A floor robot's brush roller is driven by a flat gearbox at its end, and this piece closes that box. Datum: the roller's axis, x negative towards the motor, z outwards from the motor's face, in mm. The case's rim lies at z 9.6 and follows radii of 13.7 at x 0, 19.8 at x −17.4 and 13.2 at x −37.5. Its screws are at (−15, −22.3), (−5, 19.6) and (−53.1, 0). A fixed 2 mm pin at x −17.4 ends at z 13.0; its gear reaches z 11.6 and radius 16.9. The motor's pinion, at x −37.5, ends at z 11.8. The drive gear at x 0 ends at z 8.0 and must not creep out with its bearing. A wheel housing stands at z 15.5. With the roller jammed, the pin's end presses sideways with about 16 N. Dust and hair surround the box; 50,000 a year.

Only 3.7 mm lie between the pinion's end and the wheel housing. The cover's inner face is at z 12.1 and its outer at 14.1, so a 2 mm floor keeps 0.3 from the pinion and 1.4 from the housing.

The pin's far end sits in a blind 2.05 mm bore, 1.2 mm deep round the pin, with the face closed over it. The bore's lead-in takes 0.3 mm of that and the chamfer on the pin's end 0.2, so 0.7 mm bears. 16 N on 2 × 0.7 mm² is 11 MPa, which PA6-GF30 bears easily. The same stiff material keeps the gear centres true.

The drive gear ends well short of the cover, so a slim post at x 4.5 reaches down to z 8.3 and stops gear and bearing 0.3 mm from their place.

The 1.8 mm walls follow the case's outline and keep dust out, and three ears take the screws. All of it draws along z, so the mould needs no slides.

CAD program (FreeCAD, mm):

```python
"""Roller gear cover."""

from math import acos, atan2, cos, degrees, pi, radians, sin, tan

import FreeCAD as App
import Part
from FreeCAD import Vector

WALL = 2.0
DRAFT = 0.6
SMALL_HOLE = 2.5
MODULE = 0.6
ROLLER_TEETH = (12, 55, 23, 35)
ROLLER_IDLER = MODULE * sum(ROLLER_TEETH[2:]) / 2
ROLLER_REACH = MODULE * sum(ROLLER_TEETH) / 2
ROLLER_SPLIT = 9.6
ROLLER_WIDTH = 14.1
ROLLER_COVER_EARS = [(-15, -22.3), (-5, 19.6), (-53.1, 0)]


def polar(r, angle, centre=(0, 0)):
    return centre[0] + r * cos(radians(angle)), centre[1] + r * sin(radians(angle))


def slot(a, b, width):
    return [(*a, width / 2), (*b, width / 2)]


def sketch(outline, z, grow=0):
    arcs = [(Vector(x, y, z), r + grow) for x, y, r in outline]
    normals, edges = [], []
    for (a, ra), (b, rb) in zip(arcs, arcs[1:] + arcs[:1]):
        tilt = (ra - rb) / (b - a).Length
        normals.append(atan2((b - a).y, (b - a).x) - acos(tilt))
    for k, (centre, r) in enumerate(arcs):
        start, end = normals[k - 1], normals[k]
        sweep = (end - start) % (2 * pi)
        following, radius = arcs[(k + 1) % len(arcs)]
        normal = Vector(cos(end), sin(end), 0)
        circle = Part.Circle(centre, Vector(0, 0, 1), r)
        edges.append(Part.ArcOfCircle(circle, start, start + sweep).toShape())
        edges.append(Part.LineSegment(centre + normal * r, following + normal * radius).toShape())
    return Part.Wire(edges)


def prism(outline, start, end, draft=DRAFT, grow=0):
    """The outline extruded from start, where it has its size, to end; it narrows by the draft on the way."""
    inset = abs(end - start) * tan(radians(draft))
    return Part.makeLoft([sketch(outline, start, grow), sketch(outline, end, grow - inset)], True, True)


def holes(points, d, start, end):
    return [Part.makeCylinder(d / 2, end - start, Vector(x, y, start)) for x, y in points]


def seat(at, d, mouth, floor):
    """Bore along z with a lead-in at its mouth."""
    lead = 0.3 if floor > mouth else -0.3
    return ring([(0, mouth), (d / 2 + abs(lead), mouth), (d / 2, mouth + lead), (d / 2, floor), (0, floor)], at)


def ring(profile, at=(0, 0)):
    """The profile of (radius, z) points revolved about an upright axis."""
    points = [Vector(r, 0, z) for r, z in profile]
    face = Part.Face(Part.makePolygon(points + points[:1]))
    return face.revolve(Vector(0, 0, 0), Vector(0, 0, 1), 360).translated(Vector(*at, 0))


def ears(points, towards, width):
    return [slot(p, polar(2.5, degrees(atan2(q[1] - p[1], q[0] - p[0])), p), width) for p, q in zip(points, towards)]


def roller_case_outline():
    return [(0, 0, 13.7), (-ROLLER_IDLER, 0, 19.8), (-ROLLER_REACH, 0, 13.2), (-ROLLER_IDLER, 0, 19.8)]


def roller_ears(points):
    return ears(points, [(max(x, -ROLLER_REACH) if x < -30 else -ROLLER_IDLER, 0) for x, _ in points], 5)


ROLLER_GEAR_Z = (4.1, 8.4, 11.6)
ROLLER_PIN_Z = 1.0

cover = prism(roller_case_outline(), ROLLER_SPLIT, ROLLER_WIDTH)
cover = cover.multiFuse([prism(ear, ROLLER_SPLIT, ROLLER_SPLIT + WALL) for ear in roller_ears(ROLLER_COVER_EARS)])
cover = cover.removeSplitter()
cover = cover.cut(prism(roller_case_outline(), ROLLER_SPLIT, ROLLER_WIDTH - WALL, grow=-1.8))

boss_z = ROLLER_GEAR_Z[2] + 0.2
boss = Part.makeCylinder(4.6 / 2, ROLLER_WIDTH - WALL - boss_z, Vector(-ROLLER_IDLER, 0, boss_z))
stop_z = ROLLER_GEAR_Z[1] - 0.1
stop_height = ROLLER_WIDTH - WALL - stop_z
stop = Part.makeCone(2.6 / 2, 2.6 / 2 + stop_height * tan(radians(1)), stop_height, Vector(4.5, 0, stop_z))  # keeps the drive gear and its bearing in
cover = cover.multiFuse([boss, stop]).removeSplitter()

cover = cover.cut(seat((-ROLLER_IDLER, 0), 2.05, ROLLER_GEAR_Z[2] + 0.2, ROLLER_PIN_Z + 12.1))
for hole in holes(ROLLER_COVER_EARS, SMALL_HOLE, ROLLER_SPLIT, ROLLER_WIDTH):
    cover = cover.cut(hole)

result = cover.removeSplitter()
Part.show(result)
```
